Four free-turning rollers hold a car wheel rim by its flange. This is the part that touches the rim, and it must not mark it. 800 a year.

- Datum: rear face of the hub; z forward.
- Hub: 45.92 mm across, 19 mm long, three M5 threads on a 35 mm circle in its front.
- The axle's hexagon, 22 mm over corners, reaches z 24.6. A cap with a 23.9 mm pilot, 1.5 mm long, closes the front.
- Up to z 8.9 a bracket leaves room for 72 mm diameter.
- Rim flange: 11 mm thick, 182 to 287 mm radius, 18 mm high; edges rounded 3 mm in front, 4 mm behind. The rim comes from behind.
- Roller axis to rim centre: 209 mm with the jaws closed, 326 mm open.
- Load 940 N radially; the rim must not slide along its axis.

Acetal is softer than a rim and turns well. For 800 a year it is turned from bar, and the tooth gaps are milled.

The smallest rim needs a drum radius over 209 − 182 = 27 mm; 30 mm leaves some travel for closing. The largest, coming in past the open jaws, allows 326 − 287 = 39 mm. The rear collar has 35 mm, which also fits the bracket's 72 mm room.

Between collar and drum lies a 45° cone. It is placed so that an 11 mm flange touches disc, drum and cone together. Closing the jaws thus wedges the flange against the front disc, which holds the rim along its axis.

The disc is 8 mm thick and 108 mm across, with 30 teeth. At their roots, 82 mm, it still overlaps the flange by 11 mm. Its 24 mm bore clears the hexagon and takes the cap's pilot; three holes let the cap's screws through to the hub.

CAD program (FreeCAD, mm):

```python
"""Toothed roller."""

from math import acos, atan2, cos, degrees, hypot, pi, radians, sin, tan

import FreeCAD as App
import Part
from FreeCAD import Vector

UP = Vector(0, 0, 1)
CLEAR = {3: 3.4, 4: 4.5, 5: 5.5, 6: 6.6, 8: 9, 10: 11}


def polar(radius, angle):
    return (radius * cos(radians(angle)), radius * sin(radians(angle)))


def bolt_circle(d, count, start=0):
    return [polar(d / 2, start + 360 * k / count) for k in range(count)]


ROLLER_D, ROLLER_ROOT_D, ROLLER_TEETH, TOOTH_TIP, TOOTH_GAP_R, DISC_T = 108, 82, 30, 1.6, 2.2, 8
DRUM_D = 60
HUB_D = 46
HUB_L = 19
ROLLER_BORE = 24
RIM_FLANGE_T, RIM_FLANGE_R = 11, 4
COLLAR_D, COLLAR_CONE = 70, 5  # the collar's 45 degree cone wedges the rim's flange against the toothed disc
COLLAR_T = round(HUB_L - RIM_FLANGE_T + RIM_FLANGE_R * (1 - tan(pi / 8)) - COLLAR_CONE, 2)
CAP_SCREWS = bolt_circle(35, 3, 90)


def tooth_gap(z):
    """One gap of a toothed roller, lying along x: a round root, and flanks that run out past the tips."""
    centre = ROLLER_ROOT_D / 2 + TOOTH_GAP_R
    tip_x, tip_y = polar(ROLLER_D / 2, 180 / ROLLER_TEETH - degrees(TOOTH_TIP / ROLLER_D))
    flank = atan2(tip_y, tip_x - centre) + acos(TOOTH_GAP_R / hypot(tip_x - centre, tip_y)) - pi / 2
    apex, end = centre - TOOTH_GAP_R / sin(flank), ROLLER_D / 2 + 1
    half_width = (end - apex) * tan(flank)

    root_x, root_y = centre - TOOTH_GAP_R * sin(flank), TOOTH_GAP_R * cos(flank)
    upper_end, lower_end = Vector(end, half_width, z), Vector(end, -half_width, z)
    upper_root, lower_root = Vector(root_x, root_y, z), Vector(root_x, -root_y, z)
    edges = [
        Part.LineSegment(upper_end, upper_root).toShape(),
        Part.Arc(upper_root, Vector(ROLLER_ROOT_D / 2, 0, z), lower_root).toShape(),
        Part.LineSegment(lower_root, lower_end).toShape(),
        Part.LineSegment(lower_end, upper_end).toShape(),
    ]
    return Part.Face(Part.Wire(edges))


def barrel(d, z0, z1, start, end):
    """One diameter from z0 to z1, with a chamfer at either end; a negative chamfer opens a bore."""
    return [*([(d - 2 * start, z0)] if start else []), (d, z0 + abs(start)), (d, z1 - abs(end)), *([(d - 2 * end, z1)] if end else [])]


ROLLER_OUTSIDE = [*barrel(COLLAR_D, 0, COLLAR_T, 0.5, 0), *barrel(DRUM_D, COLLAR_T + COLLAR_CONE, HUB_L, 0, 0),
                  *barrel(ROLLER_D, HUB_L, HUB_L + DISC_T, 0, 0)]
ROLLER_INSIDE = [*barrel(HUB_D, 0, HUB_L, -0.5, 0), *barrel(ROLLER_BORE, HUB_L, HUB_L + DISC_T, 0, -0.5)]


def turned(outside, inside):
    """Revolves a profile about z."""
    points = [Vector(d / 2, 0, z) for d, z in [*outside, *reversed(inside)]]
    profile = Part.Face(Part.makePolygon(points + points[:1]))
    return profile.revolve(Vector(0, 0, 0), UP, 360)


roller = turned(ROLLER_OUTSIDE, ROLLER_INSIDE)

gap = tooth_gap(HUB_L).extrude(UP * DISC_T)
gaps = [gap.rotated(Vector(0, 0, 0), UP, 360 * k / ROLLER_TEETH) for k in range(ROLLER_TEETH)]
roller = roller.cut(gaps)

holes = [Part.makeCylinder(CLEAR[5] / 2, DISC_T, Vector(x, y, HUB_L)) for x, y in CAP_SCREWS]
roller = roller.cut(holes)

result = roller
Part.show(result)
```
